Inside a small worm drive, a greased gear room opens into an electrical bay through a channel, and this part has to shut the channel off. From the wheel's axis, the channel is 16 mm wide and runs from 21 mm, where the round gear room ends, to 24 mm, where the bay begins. An angle sensor's flat lug lies on its floor and reaches out to 31 mm, the lid comes down 25 mm above the lug, and an M3 cap screw at 27.5 mm, 3.5 mm off the centre line, holds the lug down. It sees gear grease for life and no load; 400 a year.

Only thick grease has to be stopped, not oil, so a close gap will do and no rubber seal is needed. I allow 0.2 mm at the channel's sides, at the bay and under the lid. The part then drops in without force. Powder printing can leave it some 0.3 mm oversize, though: a width of 15.9 mm still passes between the channel's sides, but a height of 25.1 mm would hold the lid 0.1 mm off its seat. So each wall's height is measured, and any over 24.8 mm is rubbed down to that on abrasive paper before it goes in.

The wall is 2.6 mm thick, 15.6 mm wide and 24.8 mm high. A foot 2 mm thick reaches out over the sensor's lug, with a clearance hole for the M3 screw that is there already. One screw then holds both sensor and dam. The foot is centred on the screw, so it covers little more than half of the lug's width.

An upright wall with a thin foot would waste most of a milled block, and 400 a year don't pay for a mould. Printed in PA12 powder it needs no supports, and nylon stands up to the grease.

The model, in CadQuery:

```python
"""Grease dam."""

import cadquery as cq

CLEAR = {2: 2.4, 2.5: 2.9, 3: 3.4, 4: 4.5, 5: 5.5, 6: 6.6, 8: 9}
DRIVE_SPLIT = 16.5
DRIVE_FLOOR = -11.5
BAY_X0 = 24
WHEEL_ROOM = 42
CHANNEL_W = 16
SENSOR_LUG = 31
SENSOR_LUG_T = 3
SENSOR_SCREW = (27.5, 3.5)
DAM_FOOT, DAM_PLAY = 2, 0.2


def slab(x0, x1, y0, y1, radius, height):
    return (
        cq.Workplane("XY")
        .center((x0 + x1) / 2, (y0 + y1) / 2)
        .rect(x1 - x0, y1 - y0)
        .extrude(height)
        .edges("|Z")
        .fillet(radius)
    )


def make_grease_dam():
    """Stands on the sensor's lug and shuts the worm's greased room off from the bay."""
    half = CHANNEL_W / 2 - DAM_PLAY
    wall = slab(WHEEL_ROOM / 2 + DAM_PLAY, BAY_X0 - DAM_PLAY, -half, half, 0.3, DRIVE_SPLIT - DRIVE_FLOOR - SENSOR_LUG_T - DAM_PLAY)
    foot = slab(WHEEL_ROOM / 2 + 1, SENSOR_LUG, 2 * SENSOR_SCREW[1] - half, half, 1, DAM_FOOT)
    screw = cq.Workplane("XY").center(*SENSOR_SCREW).circle(CLEAR[3] / 2).extrude(DAM_FOOT)
    return wall.union(foot).cut(screw)


result = make_grease_dam()
```
